- Backing under the deck of a 20 t transfer cart, along the top of a box beam. 120 a year.
- Datum: the beam's centre line and mid-length.
- It lies against a 14 mm deck, between two webs with inner faces at ±162 mm. Toward the buffers the inboard web ends 993 mm from mid-length, and the plate runs on without it. The edge band starts at ±1,932 mm lengthwise.
- Nine M12 screws hold load saddles down through the deck. They stand 57 mm inboard, at 0, ±420, ±765, ±1,305 and ±1,845 mm, and reach 16 mm below the deck.
- Two lifting bosses, 60 mm in diameter, pass through 115 mm outboard at ±592 mm and are welded in.
- Near one end, rubber-like buffers strike the underside with up to 42 kN each, on a face 105 mm across, midway between stiffening bars 185 mm apart.
- Nobody can reach inside most of the beam once it is closed.

The saddle screws need threads that work from above, because no nut can be held inside a closed beam. A 14 mm plate gives M12 a thread of about 1.2 diameters, and the screws pass right through it.

The same thickness serves the buffers. Spread over 105 mm of a 185 mm span, 42 kN bends the plate and the deck together with 1.39 kN m. On a strip 125 mm wide of both plates that is about 170 MPa, which calls for S355.

The outline is a plain rectangle, 324 × 3,860 mm. It fills the space between the webs and stops 2 mm short of the band at each end. Laser cutting gives the outline and the two 60.2 mm boss holes, which leave 0.2 mm for fitting before welding. The nine threads are drilled and tapped through the deck's own holes after welding, so weld shrinkage can't put them out of line.

The part in OpenSCAD (millimetres):

```openscad
// Beam top.

$fn = 96;

SIDES = [-1, 1];
WELD_PLAY = 0.2;
DECK_L = 4000;
PLATE = 14;
LIP = 15;
BAND_W = 53;
LIFT_AT = [965, 592];
LIFT_BOSS_D = 60;
END_Y = DECK_L / 2 - LIP;
SADDLE_X = 775;
LONG_SADDLE = 1280;
SHORT_SADDLE = 1040;
SADDLE_GAP = 145;
SADDLE_SCREW_X = 18;
SADDLE_SCREW_END = 100;
LONG_SADDLE_Y = SHORT_SADDLE / 2 + SADDLE_GAP + LONG_SADDLE / 2;
SADDLE_ROW = [[-LONG_SADDLE_Y, LONG_SADDLE], [0, SHORT_SADDLE], [LONG_SADDLE_Y, LONG_SADDLE]];
TRACK = 1700;
WHEEL_W = 250;
BEARING_W = 40;
SPACER_L = 30;
BEARING_Z = WHEEL_W / 2 + SPACER_L + BEARING_W / 2;
SEAT_BACK = -42;
SEAT_FACE = 30;
SEAT_MID = (SEAT_BACK + SEAT_FACE) / 2;
OUTER_X = TRACK / 2 + BEARING_Z + SEAT_MID;
INNER_X = TRACK / 2 - (BEARING_Z + SEAT_MID);
WEB_END = END_Y - BAND_W - 2;
BEAM_W = OUTER_X - INNER_X - PLATE;

function saddle_screws(length) =
    [for (k = [-1, 0, 1]) [SADDLE_SCREW_X, k * (length / 2 - SADDLE_SCREW_END)]];

screws = [for (saddle = SADDLE_ROW, p = saddle_screws(saddle[1]))
    [SADDLE_X + p[0] - TRACK / 2, saddle[0] + p[1]]];
bosses = [for (j = SIDES) [LIFT_AT[0] - TRACK / 2, j * LIFT_AT[1]]];

module circles(places, d) {
    for (p = places)
        translate(p) circle(d = d);
}

// A rectangle lying on z = 0, with holes [places, diameter].
module plate(width, length, thickness, holes) {
    linear_extrude(thickness)
        difference() {
            square([width, length], center = true);
            for (hole = holes)
                circles(hole[0], hole[1]);
        }
}

plate(BEAM_W, 2 * WEB_END, PLATE, [[screws, 12], [bosses, LIFT_BOSS_D + WELD_PLAY]]);
```
